Two of these rest on the wearer's nose, one each side, and carry the front of a spectacle frame: about 0.1 N of weight each, all day, in sweat and make-up. They should nearly disappear against the skin and leave nothing to trap dirt.

Each sits in a rebate in the back of an acetate rim. Take the middle of the rebate's nasal edge as datum, x along the rim, y backward, z toward the nose. The floor is flat at y = -0.03. The rebate is 17.56 mm long, reaches to z = -3.03, has 0.8 mm corners there, and is 0.35 to 0.85 mm deep, shallowest toward the lens. On the nose side the rim's wall is an arc of 36 mm radius, bulging toward the nose.

The lens opening starts at about z = -3.5; stay clear of it. Noses splay 25 to 30 degrees. Yearly need: 6,000.

Clear acetate is the choice here: it shows little against skin, and solvent welds it to an acetate rim without a glue line. It is milled from 4 mm sheet, flat back first, then tumbled and polished.

The pad is a D, 17.5 mm long and 4.5 mm high, with a foot 1.4 mm high at its ends, where its outline runs into the rim; the 1.2 mm rounds at the outline's corners leave the lowest 0.9 mm of that foot straight. Its nose face starts flush with the rim's wall and follows the same 36 mm arc. Across that it is crowned at 14 mm radius, leaning away from the nose by 12 degrees at the root and 32 at the crest, so noses of 25 to 30 degrees meet a rounded face: the crown reaches 30.5 degrees before the 0.6 mm edge round starts. With 10 degrees at the root it would end at 28, and a nose of 30 degrees would bear on that edge. The crest stays 1.2 mm thick, enough for both edge rounds.

It is 3 mm thick at the foot, which keeps it 0.5 mm clear of the lens opening. Back edges are rounded 0.8 mm to match the rebate's corners, and the skin side 0.6 mm. At the two ends the skin-side round stops 0.8 mm above the seat, at the rim's back. Run on down to the seat, it would leave a notch 0.5 mm deep against the rim, where make-up gathers. A foot only 0.8 mm high would leave a slit there too, about 0.1 mm wide at the rim's back, since the corner rounds of the outline would start 0.3 mm above the seat. At 1.4 mm the foot is straight for 0.9 mm and fills the rebate up to the rim's back; the ends are then polished flush with the rim after welding. Both ends are alike, so one piece serves left and right.

The model, in FreeCAD:

```python
"""Nose pad."""

import math

import FreeCAD as App
import Part
from FreeCAD import Vector

NOSE_R = 36
PAD_L, PAD_H, PAD_FOOT, PAD_BACK_ROUND = 17.5, 4.5, 1.4, 0.8
PAD_T = 3
PAD_ROUND = 0.6
PAD_GAP = 0.03
RIM_BACK = 0.8  # height of the rim's back above the seat, at the pad's ends
PAD_SPLAY, PAD_CROWN_R = 12, 14  # the face leans away from the nose, by 12 degrees at its root and 32 at its crest


def face_point(turn):
    """The point (y, z) of the crowned face, turn degrees on from its root."""
    root, here = math.radians(90 - PAD_SPLAY), math.radians(90 - PAD_SPLAY - turn)
    return (
        PAD_CROWN_R * (math.cos(here) - math.cos(root)),
        PAD_CROWN_R * (math.sin(here) - math.sin(root)),
    )


def make_pad():
    """A clear D: x along the rim, y up from its seat, z toward the nose."""
    root, end = Vector(0, 0, 0), Vector(0, *face_point(25))
    crown = Part.Arc(root, Vector(0, *face_point(12.5)), end).toShape()
    sides = Part.makePolygon([end, Vector(0, end.y, -PAD_T - 1), Vector(0, 0, -PAD_T - 1), root])
    nose_axis = Vector(0, 0, -NOSE_R), Vector(0, 1, 0)
    ring = Part.Face(Part.Wire([crown] + sides.Edges)).revolve(*nose_axis, 360)
    ring = ring.rotated(*nose_axis, 180)  # the seam lies away from the pad

    left, right = Vector(-PAD_L / 2, PAD_FOOT, -PAD_T), Vector(PAD_L / 2, PAD_FOOT, -PAD_T)
    back = Part.BSplineCurve()
    back.interpolate(
        Points=[left, Vector(0, PAD_H, -PAD_T), right],
        InitialTangent=Vector(1, 1, 0),
        FinalTangent=Vector(1, -1, 0),
    )
    foot = Part.makePolygon(
        [right, Vector(PAD_L / 2, 0, -PAD_T), Vector(-PAD_L / 2, 0, -PAD_T), left]
    )
    pad = Part.Face(Part.Wire([back.toShape()] + foot.Edges)).extrude(Vector(0, 0, 2 * PAD_T))
    corners = [edge for edge in pad.Edges if abs(edge.CenterOfMass.y - PAD_FOOT) < 1e-6]
    pad = pad.makeFillet(1.5 * PAD_BACK_ROUND, corners).common(ring)

    for side, radius in ((min, PAD_BACK_ROUND), (max, PAD_ROUND)):
        face = side(pad.Faces, key=lambda face: face.CenterOfMass.z)
        edges = [edge for edge in face.Edges if edge.CenterOfMass.y > PAD_GAP]
        square, pad = pad, pad.makeFillet(radius, edges)
    # The skin-side round stops at the rim's back; below it the ends stay square and fill the rebate
    sunk = Part.makeBox(
        2 * PAD_L, 2 * RIM_BACK, 4 * PAD_T, Vector(-PAD_L, -RIM_BACK, -2 * PAD_T)
    )
    pad = pad.cut(sunk).fuse(square.common(sunk))
    # removeSplitter leaves toroidal faces split, and the crowned face is one
    unify = Part.ShapeUpgrade.UnifySameDomain(pad)
    unify.build()
    return unify.shape()


result = make_pad()
Part.show(result)
```
